A farm carrier has a distance sensor at each front corner, and this part holds it on the end of a frame rail. Take the centre of the rail's end face as datum: the rail is a 25 mm square steel tube, and the sensor's barrel points forward parallel to it, 83.5 mm higher in the same upright plane. The sensor weighs 35 g and has an M18 barrel with 42 mm of thread, held by two nuts 24 mm across flats and 4 mm thick, with its lead leaving rearward. Nothing may reach more than 45 mm below the datum, where stones and roots pass. It lives in mud, rain and branches, and 200 are needed a year.

The sensor weighs next to nothing, so knocks and the nuts decide the shape. A piece of 25 x 1.6 square tube in S235, sawn 130 mm long, welds straight onto the rail's end and closes it. One 18.5 mm hole goes through both walls, so the barrel is held at two places 25 mm apart. With a nut on each side that takes 33 mm of the 42 mm of thread.

The tube matches the rail's width, and the nuts bear on its flat faces mainly above and below the hole. The hole's middle is 18 mm below the upper end, which leaves 8.75 mm of wall above it. The lower end stands 28.5 mm below the datum and stays open, so rain that enters at the top runs out. The post is tumbled before welding and coated with the frame.

The part in FreeCAD (millimetres):

```python
"""Nose post. x is up, measured from the ground, and z points forward; the centre of the rail's end face lies at (128.5, 0, -12.5)."""

import FreeCAD as App
import Part
from FreeCAD import Vector

Z = Vector(0, 0, 1)
RAIL = 25
RAIL_WALL = 1.6
NOSE_POST_ZS = (100, 230)
SONAR_HOLE = 18.5
SONAR_Z = 212


def rounded_bar(size, radius, x0, x1):
    bar = Part.makeBox(x1 - x0, size, size, Vector(x0, -size / 2, -size / 2))
    long_edges = [e for e in bar.Edges if abs(e.CenterOfMass.x - (x0 + x1) / 2) < 0.01]
    return bar.makeFillet(radius, long_edges)


def square_tube(size, wall, x0, x1):
    outer = rounded_bar(size, 2 * wall, x0, x1)
    inner = rounded_bar(size - 2 * wall, wall, x0, x1)
    return outer.cut(inner)


def rod(d, start, way, length):
    return Part.makeCylinder(d / 2, length, start, way)


post = square_tube(RAIL, RAIL_WALL, *NOSE_POST_ZS)
result = post.cut(rod(SONAR_HOLE, Vector(SONAR_Z, 0, -RAIL), Z, 2 * RAIL))

Part.show(result)
```
